This part closes the top of a robot's base and joins the shoulder motor below to its reducer above. Datum: shoulder axis, x to the rear, mm.

- Base: 101 wide, x = -54 to 115, front corners R20. M5 threads at (-42, ±39) and (38, ±42), M4 at (96, ±44), 4 mm dowels at (87, ±44).
- Motor: pilot 50 x 3, four M4 on a 70 circle at 45°. Its shaft's shoulder, 6 from the motor's face, must meet a hub that reaches 2 behind the reducer's face.
- Reducer: spigot 56 x 3, eight M4 threads on an 81 circle from 22.5°.
- Cable riser: 25 bore at x = 96, M4 at (83 and 109, ±20). Harness bracket below: M4 at (91 and 101, 21).
- Two M8 stop screws at radius 52, 21.1° either side of +x, 1.4 kN each.
- Rear plate: two M4 screws into the rear edge, y = ±44.5.
- Peak torque 74 N·m. Grease must stay in.
- 1,500 a year.

Motor and reducer must share one axis, so this is a milled 6061 plate. The 50 mm bore for the motor's pilot runs right through. It can be cut from above together with the 56 mm seat for the reducer, in one set-up.

The shaft's shoulder and the hub fix the thickness at 6 + 2 = 8 mm. That also gives the M8 stop screws a full diameter of thread, and room for M4 threads in the middle of the rear edge.

Each seat opens into a step 1.9 mm deep for a 1.5 mm O-ring, which keeps the grease in. The steps take most of the 3 mm spigots' length; 1.1 mm of each is left to centre on.

The reducer's screws pass up through clearance holes, while motor, riser and bracket screw into threads in the plate. The M5 heads are sunk 5 mm. The cable bore has a chamfer underneath so that no sharp edge meets the harness, and the outer edges are broken by 0.4 mm.

CAD program (build123d, mm):

```python
"""Shoulder flange."""

import math
from functools import cache
from build123d import *

J1_HARD_STOP = 144
PITCH = {3: 0.5, 4: 0.7, 5: 0.8, 6: 1, 8: 1.25}  # ISO metric coarse
CLEAR = {3: 3.4, 4: 4.5, 5: 5.5, 6: 6.6, 8: 9}  # ISO 273 medium
COUNTERBORE = {3: 6.5, 4: 8, 5: 10}
LEAD_IN = 0.5
EDGE_BREAK = 0.4  # on cut edges that a hand meets
BASE_FRONT, BASE_REAR, BASE_W, BASE_CORNER = -54, 115, 101, 20
BASE_H = 121
FLANGE_T = 8
FLANGE_SCREWS = [(x, s * y) for x, y in ((-42, 39), (38, 42)) for s in (-1, 1)]
FLANGE_REAR_SCREWS = [(96, s * 44) for s in (-1, 1)]
FLANGE_DOWEL_D, FLANGE_DOWELS = 4, [(87, s * 44) for s in (-1, 1)]
REAR_SCREW_Y, REAR_SCREW_Z = 44.5, (12, 64, 77)
REAR_TOP_SCREW_Z = BASE_H + FLANGE_T / 2
REAR_SCREWS = [(s * REAR_SCREW_Y, z) for z in (*REAR_SCREW_Z, REAR_TOP_SCREW_Z) for s in (-1, 1)]
ANCHOR_HOLES = [(s * 5, 21) for s in (-1, 1)]
RISER_X, RISER_D, RISER_WALL = 96, 28, 1.5
RISER_SCREWS = [(RISER_X + i * 13, k * 20) for i in (-1, 1) for k in (-1, 1)]
ANCHOR_SCREWS = [(RISER_X + x, y) for x, y in ANCHOR_HOLES]
MOTOR_200 = dict(side=60, length=92, brake=0, pilot=50, circle=70, holes=(45, 135, 225, 315), shaft=14, shoulder=17, key=5, key_out=2, tap=5, washer=20)
UNIT_20 = dict(ratio=80, od=90, flange=10, circle=81, turn=22.5, spigot=56, pitch=50.8, housing=72, top=31, output=56, length=35, out_circle=42, out_screw=5, cup=23.5, hub=26)
UNIT_17 = dict(ratio=50, od=80, flange=7, circle=72, turn=0, spigot=48, pitch=43.2, housing=63, top=25, output=48, length=29, out_circle=36, out_screw=4, cup=17.5, hub=18)
SEAT_DEPTH = 3.3
RING_SQUEEZED = 1.2
RING_ROOM = 1.9
STOP_R = 52
STOP_HEAD_D = 13
BUFFER_R = 57
BUFFER_D = 22
BUFFER_GIVE = 2.5
STOP_ANGLE = math.degrees(math.acos((STOP_R**2 + BUFFER_R**2 - ((STOP_HEAD_D + BUFFER_D) / 2 - BUFFER_GIVE) ** 2) / (2 * STOP_R * BUFFER_R)))
UNDER_FACE = (Align.CENTER, Align.CENTER, Align.MAX)


def polar(radius, angle, centre=(0, 0)):
    return centre[0] + radius * math.cos(math.radians(angle)), centre[1] + radius * math.sin(math.radians(angle))


def bolt_circle(diameter, count, start=0, centre=(0, 0)):
    return [polar(diameter / 2, start + 360 * k / count, centre) for k in range(count)]


def at(points, z):
    return Locations(*[(x, y, z) for x, y in points])


def from_below(points, z):
    return Locations(*[Location((x, y, z), (180, 0, 0)) for x, y in points])


def from_rear(points, x):
    return Locations(*[Location((x, y, z), (0, 90, 0)) for y, z in points])


def drilled(d, depth):
    Cylinder(d / 2, depth, align=UNDER_FACE, mode=Mode.SUBTRACT)


def seat(d, depth):
    """A bored seat with its lead-in."""
    drilled(d, depth)
    Cone(d / 2, d / 2 + LEAD_IN, LEAD_IN, align=UNDER_FACE, mode=Mode.SUBTRACT)


def tapped(size, depth):
    """A blind thread; the tap drill goes three pitches deeper."""
    drilled(size, depth)
    drilled(size - PITCH[size], depth + 3 * PITCH[size])


def counterbored(size, depth, sunk):
    drilled(CLEAR[size], depth)
    drilled(COUNTERBORE[size], sunk)


J1_STOPS = [polar(STOP_R, 180 + s * (J1_HARD_STOP + STOP_ANGLE)) for s in (-1, 1)]
J1_RING_SCREWS, J2_RING_SCREWS = (bolt_circle(u["circle"], 8, u["turn"]) for u in (UNIT_20, UNIT_17))


def motor_holes(motor, centre=(0, 0), turn=0):
    return [polar(motor["circle"] / 2, a + turn, centre) for a in motor["holes"]]


def base_outline(inset, rear):
    """Square at the rear, with round front corners."""
    with BuildSketch() as outline:
        with Locations((BASE_FRONT + inset, 0)):
            Rectangle(rear - BASE_FRONT - inset, BASE_W - 2 * inset, align=(Align.MIN, Align.CENTER))
        fillet(outline.vertices().group_by(Axis.X)[0], BASE_CORNER - inset)
    return outline.sketch


@cache
def make_shoulder_flange():
    """The base's top: it centres the reducer above and the motor below."""
    with BuildPart() as flange:
        extrude(base_outline(0, BASE_REAR), FLANGE_T)
        chamfer(flange.edges().filter_by(Plane.XY), EDGE_BREAK)
        with at([(0, 0)], FLANGE_T):
            drilled(MOTOR_200["pilot"], FLANGE_T)
            drilled(UNIT_20["spigot"], SEAT_DEPTH)
            seat(UNIT_20["spigot"] + 2 * RING_SQUEEZED, RING_ROOM)
        with from_below([(0, 0)], 0):
            seat(MOTOR_200["pilot"] + 2 * RING_SQUEEZED, RING_ROOM)
        with at(J1_RING_SCREWS + FLANGE_REAR_SCREWS, FLANGE_T):
            drilled(CLEAR[4], FLANGE_T)
        with at(FLANGE_SCREWS, FLANGE_T):
            counterbored(5, FLANGE_T, 5)
        with at(motor_holes(MOTOR_200) + RISER_SCREWS + ANCHOR_SCREWS, FLANGE_T):
            drilled(4, FLANGE_T)
        with at(FLANGE_DOWELS, FLANGE_T):
            drilled(FLANGE_DOWEL_D + 0.03, FLANGE_T)
        with at(J1_STOPS, FLANGE_T):
            drilled(8, FLANGE_T)
        with at([(RISER_X, 0)], FLANGE_T):
            drilled(RISER_D - 2 * RISER_WALL, FLANGE_T)
        with from_below([(RISER_X, 0)], 0):
            seat(RISER_D - 2 * RISER_WALL, LEAD_IN)  # no sharp edge on the harness
        with from_rear([(y, z - BASE_H) for y, z in REAR_SCREWS[-2:]], BASE_REAR):
            tapped(4, 8)
    return flange.part


result = make_shoulder_flange()
```
